Type marking for a plug-in fan module. The same item goes on in two places, so we need 200,000 a year for 100,000 modules.

Place one is a flat strip along the side of the black plastic housing, 12 mm high and 56 long. The housing is two frames screwed end to end, 29.5 and 26.5 mm long, and their joint crosses the strip. Place two is the top of the orange plastic duct, where 33.5 mm across and 10 mm along the air's way are flat and free. Both faces slide into a metal bay with as little as 0.4 mm between plastic and wall, and the module is pulled and refitted over years in air of up to 60 °C. The print must stay readable, and the edges mustn't lift.

The duct sets the size, since it has the smaller flat. At 32.5 x 6.5 mm the label keeps 0.5 mm from each end of the 33.5 mm width, and it fits the housing's strip easily. There it is longer than either frame, so it goes on after they are screwed together: set 1 mm from the longer frame's free end, it reaches 4 mm past the joint.

I take white self-adhesive polyester, 0.1 mm thick. It leaves 0.3 mm of the 0.4 mm gap, and unlike paper it stands rubbing and warmth. The corners have a radius of 1 mm, because a sharp corner is where a label starts to peel when it brushes the wall. A steel-rule die cuts it from printed web.

The part in FreeCAD (millimetres):

```python
"""Label."""

import FreeCAD as App
import Part
from FreeCAD import Vector

LABEL = (32.5, 6.5)
LABEL_R = 1
LABEL_T = 0.1

length, width = LABEL
box = Part.makeBox(length, width, LABEL_T, Vector(-length / 2, -width / 2, 0))

# round the four vertical corners
corners = [
    e
    for e in box.Edges
    if abs(e.Vertexes[0].Z - e.Vertexes[1].Z) > LABEL_T / 2
]
result = box.makeFillet(LABEL_R, corners)

Part.show(result)
```
